The port wall of a 52 kg underwater vehicle is also its skid and carrying side. Datum: mid-length at ground level; x aft, z up, mm.

- Cross members meet it with M5 threads at (−425,15) (400,15) (−148,138) (103,258) (−378,337) (−250,337) (440,230). Each needs a 5 mm pin 8 mm nearer mid-length; at (−148,138) it is 8 mm above.
- More M5: (365,214) (365,245) (−12,282) (−12,302).
- M6: (±408,426) (−236,416) (212,416), with a pin at (408,418).
- M4: (−12,389), and x = −378, −362, 357, 373 at z = 384 and 418.
- Nothing may stand proud outside.
- Thrusters with 80 mm ducts move water across it at (−388,233) and (305,233).
- Crane lifts load (103,258) with 340 N. Four people carry the vehicle, two on each side.
- Fresh water; 5 a year.

A wall this size should add no weight in water. HDPE is slightly lighter than water, slides well on concrete and can't corrode. I rout it from 15 mm sheet, 900 x 440 mm, and round the edges of outline, windows and handles to R4 on both faces, for hands and tether.

The thickness comes from the screws. Countersunk heads keep the outside flush, and about 12 mm of straight hole is left under an M5 head. The 340 N from the crane then press the plastic with 340 / (5 x 12) = 5.7 MPa. The pins sit in 4.9 mm holes, 8 mm deep from inside, and hold by press fit.

Seven windows and a tall slanted one at the bow let water through. The bow window is 94 mm wide at the thruster. The stern one is 80 mm high; its edges cover the duct's outline by 3 mm below and 5 mm aft. Two handle slots, 54 mm high, leave a 27 mm bar above them to grip.

The part in build123d (millimetres):

```python
"""Port side plate, drawn flat: x points aft, y up (z in the brief), and z outward from the inner face at z = 0."""

import functools
import math
from build123d import *

SIDES = (-1, 1)
CLEARANCE = {2: 2.4, 3: 3.4, 4: 4.5, 5: 5.5, 6: 6.6, 10: 11}
SINK = {3: 6.8, 4: 9.1, 5: 11.3, 6: 13.5}  # countersinks for ISO 10642
LENGTH = 900
HEIGHT = 440
PLATE_T, PLATE_EDGE, PLATE_CLIP, PLATE_CORNER = 15, 4, 38, 12
HANDLES = [(-352, -250), (224, 344)]
HANDLE_Z = (359, 413)
WINDOWS = [(-219, -63, 290, 411), (30, 178, 290, 411), (-310, -33, 196, 276), (119, 340, 196, 276),
           (-310, -165, 23, 183), (-136, 86, 23, 183), (114, 426, 23, 183)]  # x from, x to, z from, z to
BOW_WINDOW = [(-433, 36), (-339, 86), (-339, 296), (-433, 346)]
WINDOW_R = 18
ROD_X = 408
ROD_Z = 426
BOW_SILL, STERN_SILL, BATTERY_BEAM, MID_BEAM = (-425, 15), (400, 15), (-148, 138), (103, 258)  # x, z
LAMP_BEAM, SWITCH_BEAM, STERN_RAIL = (-378, 337), (-250, 337), (440, 230)
BEAM_X = 365
BEAM_SCREW_Z = (214, 245)
CLOCK_PIN, CLOCK_HOLE, CLOCK_R = (5, 16), 4.9, 8  # a pin beside each end screw keeps profiles and stern rod from turning
CENTRE_X = -12  # x of HEAVE_SCREWS and STEADY_SCREW, and midway between the PEGS
PEG_X = 224
PEG_Z = 416
CUP_X = (-370, 365)
CUP_TOP = 425
CUP_SCREW_X, CUP_SCREW_Z = 8, (-41, -7)
STEADY_Z = -36
PAD_ALONG = 10
HEAVE_Z = 425
HEAVE_CLAMP = -133


def plain(mouth, along, d, depth, **more):
    return {"at": tuple(mouth), "along": tuple(along), "d": d, "depth": depth, **more}


def clear(mouth, along, size, depth, sunk=False):
    """Clearance hole for a metric screw."""
    return plain(mouth, along, CLEARANCE[size], depth, **({"countersink": SINK[size]} if sunk else {}))


def drill(holes):
    """Cuts a table of holes into the part being built."""
    mouths, depths = [], []
    for hole in holes:
        mouth = Plane(hole["at"], z_dir=hole["along"])
        depths.append(Solid.make_cylinder(hole.get("ream", hole["d"]) / 2, hole["depth"], mouth))
        if "tap" in hole:
            mouths.append(Solid.make_cylinder(hole["tap"] / 2, hole["tap_depth"], mouth))
        if "countersink" in hole:
            mouths.append(Solid.make_cone(hole["countersink"] / 2, hole["d"] / 2, (hole["countersink"] - hole["d"]) / 2, mouth))
    for cutters in filter(None, (depths, mouths)):
        add(cutters, mode=Mode.SUBTRACT)


def area(xs, ys, radius=0, mode=Mode.ADD):
    with Locations([(sum(xs) / 2, sum(ys) / 2)]):
        if radius:
            RectangleRounded(abs(xs[1] - xs[0]), abs(ys[1] - ys[0]), radius, mode=mode)
        else:
            Rectangle(abs(xs[1] - xs[0]), abs(ys[1] - ys[0]), mode=mode)


CROSS_MEMBERS = [BOW_SILL, STERN_SILL, BATTERY_BEAM, MID_BEAM, LAMP_BEAM, SWITCH_BEAM, STERN_RAIL]
PEGS = [(CENTRE_X + s * PEG_X, PEG_Z) for s in SIDES]
RODS = [(s * ROD_X, ROD_Z) for s in SIDES]
BEAM_ENDS = [(BEAM_X, z) for z in BEAM_SCREW_Z]
HEAVE_SCREWS = [(CENTRE_X, HEAVE_Z + HEAVE_CLAMP + s * PAD_ALONG) for s in SIDES]
STEADY_SCREW = (CENTRE_X, HEAVE_Z + STEADY_Z)
CUP_SCREWS = [(x + s * CUP_SCREW_X, CUP_TOP + z) for x in CUP_X for s in SIDES for z in CUP_SCREW_Z]
CLOCK_PINS = ([(x, z + CLOCK_R) if (x, z) == BATTERY_BEAM else (x - math.copysign(CLOCK_R, x), z) for x, z in CROSS_MEMBERS]  # each stands in one of the profile's slots
              + [(ROD_X, ROD_Z - CLOCK_R)])
PLATE_SCREWS = {6: RODS + PEGS, 5: CROSS_MEMBERS + BEAM_ENDS + HEAVE_SCREWS, 4: CUP_SCREWS + [STEADY_SCREW]}


def plate_holes(hand):
    return [clear((x, z, hand * PLATE_T), (0, 0, -hand), size, PLATE_T, sunk=True) for size, places in PLATE_SCREWS.items() for x, z in places]


def clock_holes(hand):
    return [plain((x, z, 0), (0, 0, hand), CLOCK_HOLE, CLOCK_PIN[1] / 2) for x, z in CLOCK_PINS]


@functools.cache
def make_port_side_plate():
    end = LENGTH / 2
    with BuildPart() as plate:
        with BuildSketch() as side:
            Polygon((-end, 0), (end, 0), (end, HEIGHT - PLATE_CLIP), (end - PLATE_CLIP, HEIGHT), (PLATE_CLIP - end, HEIGHT), (-end, HEIGHT - PLATE_CLIP), align=None)
            fillet(side.vertices(), PLATE_CORNER)
            Polygon(*BOW_WINDOW, align=None, mode=Mode.SUBTRACT)
            fillet(side.faces()[0].inner_wires()[0].vertices(), WINDOW_R)
            for x0, x1, z0, z1 in WINDOWS:
                area((x0, x1), (z0, z1), WINDOW_R, Mode.SUBTRACT)
            for xs in HANDLES:
                with Locations((sum(xs) / 2, sum(HANDLE_Z) / 2)):
                    SlotOverall(xs[1] - xs[0], HANDLE_Z[1] - HANDLE_Z[0], mode=Mode.SUBTRACT)
        extrude(amount=PLATE_T)
        levels = plate.edges().group_by(Axis.Z)
        fillet(levels[0] + levels[-1], PLATE_EDGE)
        drill(plate_holes(1) + clock_holes(1))
    return plate.part


result = make_port_side_plate()
```
